Body of a vertical slide, 200 a year. Datum: ball screw axis, y rearward, z from the lower end; length 273.

- Carrier behind, face y 32: M4 threads x ±17, z 71 and 155; 4 mm dowels x 0, same heights. Keys must reach screws at x ±19.5, z 126.
- Two 12 mm rails, 213 long: x ±31, base y -8, z 25 to 238, 3.5 holes every 25 from z 31.5, a screw in every second.
- Bearing block, 49 wide: back y 24.5, z 216 to 236, M4 threads x ±18.5, z 221 and 231.
- Motor plate behind: M4 threads x ±16, z 247. Its belt passes rearward at z 254 to 264, 21 wide.
- End plates: 4.5 holes at (±43, -4) and (±37, 26.5).
- Sliding posts at x ±38 to ±46 emerge in front beside a fixed cover, 74 wide, at y -33.
- Home sensor: M3 screws x -30, z 242 and 256, on the face y -8.
- Brake round the ball screw, z 0 to 25; its lead leaves toward +x at y 12, z 18.
- Sensor and brake leads run down inside.

Load: 295 N up at y -72.

Nearly everything here runs the full length: rail seats, screw lands, cable ducts and side walls. Extruding it in 6063 brings them all with the section. Only the fitted faces, the holes and a belt notch are machined.

The posts fix the width. They reach x = 46; with 1 mm of air and 2 mm walls the housing is 98 wide. The press load's couple, 295 x 72 = 21 N m, goes into the rails, so their seats have 8 mm of metal behind them and M3 threads 7.5 deep. A 2 mm step along each seat is the edge against which the rail is aligned.

Rail seats and bearing seat are milled in one set-up, which keeps screw and rails parallel. The 8 mm back lets the carrier's screw heads sink below its inner face.

Behind the rails, closed ducts keep the brake's lead off the moving parts. A notch 28 wide from z = 253 upward passes the motor belt, and two 7 mm holes admit the keys.

The part in CadQuery (millimetres):

```python
"""Z housing."""

import math
import cadquery as cq

BOTH = (-1, 1)
PITCH = {3: 0.5, 4: 0.7}
CLEARANCE = {4: 4.5}
COUNTERBORE = {4: 8}
SLIDE_DOWEL = 4
SLIP_FIT = 0.03
FOOT_H = 25
COLUMN_H = 351
BEAM_H = 92
SEAT_STOCK = 0.5
SHOULDER = 2  # height of the datum edge that each rail is pressed against; milled with its seat
BELT_PITCH = 3
PULLEY_TEETH = 20
BELT_R = PULLEY_TEETH * BELT_PITCH / (2 * math.pi)
BELT_BACK = 0.8
BELT_SQUEEZE = 0.25
CLAMP_BACK = BELT_R + BELT_BACK - BELT_SQUEEZE
RAIL_PITCH = 25
BELT_BLOCK_T = 6
BELT_BLOCK_SCREWS = 19.5
WIRE_HOLE = 5.5
SENSOR_HOLES = 7
X_EAR_SCREWS = 42
Z_W, Z_L, Z_BACK, Z_FRONT, Z_LOW = 98, 273, 32, -33, 309
Z_BACK_T = 8
Z_SIDE_T = 2
Z_SEAT, Z_RAIL_X, Z_WEB_X, Z_RAIL, Z_SENSOR, Z_SENSOR_X = -8, 31, 25, (25, 238), 249, -30
BEARING_SEAT = Z_BACK - Z_BACK_T + SEAT_STOCK
SEAT_RUN_OUT = 7
THREAD_Z = (31, 220)
FIXED_BEARING = (10, 26, 8)
BEARING_LIP = 4
BRAKE_L = 25
Z_MOTOR_Z = 243
Z_MOTOR_PLATE_T = 8


def rail_seats(length):
    """The 12 mm rails take a screw in every second hole."""
    count = int((length - 10) // RAIL_PITCH) + 1
    return [(k - (count - 1) / 2) * RAIL_PITCH for k in range(0, count, 2)]


BEAM_Z = FOOT_H + COLUMN_H + BEAM_H / 2
CARRIAGE_Z = BEAM_Z - Z_LOW
SENSOR_SCREWS = [(Z_SENSOR_X, Z_SENSOR + u * SENSOR_HOLES) for u in BOTH]
BELT_BLOCK_HOLES = [(u * BELT_BLOCK_SCREWS, CARRIAGE_Z + CLAMP_BACK + BELT_BLOCK_T / 2) for u in BOTH]
EAR_PINS = [(0, CARRIAGE_Z + v * X_EAR_SCREWS) for v in BOTH]
EAR_SCREWS = [(u, CARRIAGE_Z + v * X_EAR_SCREWS) for u in (-17, 17) for v in BOTH]  # a key passes beside the ball screw
Z_RAIL_L, Z_DATUM_X = Z_RAIL[1] - Z_RAIL[0], Z_RAIL_X + 12 / 2
RAIL_SCREWS = [(s * Z_RAIL_X, sum(Z_RAIL) / 2 + z) for s in BOTH for z in rail_seats(Z_RAIL_L)]
Z_REAR_PORT = (37, 26.5)
Z_PORTS = [(s * x, y) for s in BOTH for x, y in ((43, Z_SEAT + 4), Z_REAR_PORT)]
BEARING_TOP = THREAD_Z[1] + 2 * FIXED_BEARING[2]
BEARING_BLOCK_Z = THREAD_Z[1] - BEARING_LIP
BEARING_BLOCK_SCREWS = [(THREAD_Z[1] + z, s * 18.5) for s in BOTH for z in (1, 11)]
Z_MOTOR_PLATE_SCREWS = [(s * 16, Z_MOTOR_Z + Z_MOTOR_PLATE_T / 2) for s in BOTH]


def joint(plane, origin):
    """A joint face, its normal toward the screws' heads."""
    return cq.Workplane(plane, origin=origin)


def bore(body, face, points, d, z0, z1):
    return body.cut(face.workplane(offset=z0).pushPoints(points).circle(d / 2).extrude(z1 - z0))


def tap(body, face, points, m, depth):
    """Threads under a joint face; a blind one is drilled on past its thread."""
    body = bore(body, face, points, m, 0, -depth)
    return bore(body, face, points, round(m - PITCH[m], 1), 0, -depth - 1.6 * PITCH[m])


def clear(body, face, points, m, thickness, grip=None):
    """Clearance holes above a joint face, counterbored down to grip."""
    body = bore(body, face, points, CLEARANCE[m], 0, thickness)
    if grip:
        body = bore(body, face, points, COUNTERBORE[m], grip, thickness)
    return body


inner = Z_W / 2 - Z_SIDE_T
wall = Z_BACK - Z_BACK_T
half = [
    (Z_W / 2, Z_BACK),
    (Z_W / 2, Z_FRONT),
    (inner, Z_FRONT),
    (inner, Z_SEAT - SHOULDER),
    (Z_DATUM_X, Z_SEAT - SHOULDER),
    (Z_DATUM_X, Z_SEAT),
    (Z_WEB_X, Z_SEAT),
    (Z_WEB_X, wall),
]
port_x, port_y = Z_REAR_PORT
duct = [
    (Z_WEB_X + 4, Z_SEAT + 8),
    (inner, Z_SEAT + 8),
    (inner, wall),
    (port_x + 4, wall),
    (port_x + 4, port_y - 4),
    (port_x - 4, port_y - 4),
    (port_x - 4, wall),
    (Z_WEB_X + 4, wall),
]
housing = (
    cq.Workplane("XY")
    .polyline(half + [(-x, y) for x, y in reversed(half)]).close()
    # cable ducts behind the rails
    .polyline(duct).close()
    .polyline([(-x, y) for x, y in duct]).close()
    .extrude(Z_L)
)

# the belt passes here
belt_z0, belt_z1 = Z_MOTOR_Z + Z_MOTOR_PLATE_T + 2, Z_L + 10
housing = housing.cut(
    cq.Workplane("XZ", origin=(0, Z_BACK, (belt_z0 + belt_z1) / 2))
    .rect(28, belt_z1 - belt_z0)
    .extrude(Z_BACK_T)
    .edges("|Y").fillet(4.5)
)

# the bearing block's seat, milled in one set-up with those of the rails
seat_z0, seat_z1 = BEARING_BLOCK_Z - SEAT_RUN_OUT, BEARING_TOP + SEAT_RUN_OUT
housing = housing.cut(
    cq.Workplane("XZ", origin=(0, BEARING_SEAT, (seat_z0 + seat_z1) / 2))
    .rect(2 * Z_WEB_X, seat_z1 - seat_z0)
    .extrude(SEAT_STOCK)
    .edges("|Y").fillet(6.5)
)

back = joint("XZ", (0, Z_BACK, 0))
housing = clear(housing, back, EAR_SCREWS, 4, Z_BACK_T, 3.8)
housing = bore(housing, back, EAR_PINS, SLIDE_DOWEL + SLIP_FIT, 0, Z_BACK_T)
housing = bore(housing, back, BELT_BLOCK_HOLES, 7, 0, Z_BACK_T)  # keys reach the screws in the carrier behind through these
housing = clear(housing, joint("ZX", (0, BEARING_SEAT, 0)), BEARING_BLOCK_SCREWS, 4, Z_BACK - BEARING_SEAT, 3.5)
housing = clear(housing, back, Z_MOTOR_PLATE_SCREWS, 4, Z_BACK_T)
housing = tap(housing, joint("XZ", (0, Z_SEAT, 0)), RAIL_SCREWS + SENSOR_SCREWS, 3, 7.5)
housing = tap(housing, joint("XY", (0, 0, Z_L)), Z_PORTS, 4, 9.5)
housing = tap(housing, joint("YX", (0, 0, 0)), [(y, x) for x, y in Z_PORTS], 4, 9.5)
housing = bore(housing, joint("YZ", (Z_WEB_X, 0, 0)), [(12, BRAKE_L - 7)], WIRE_HOLE, 0, Z_W / 2 - Z_WEB_X)  # the brake's lead

result = housing
```
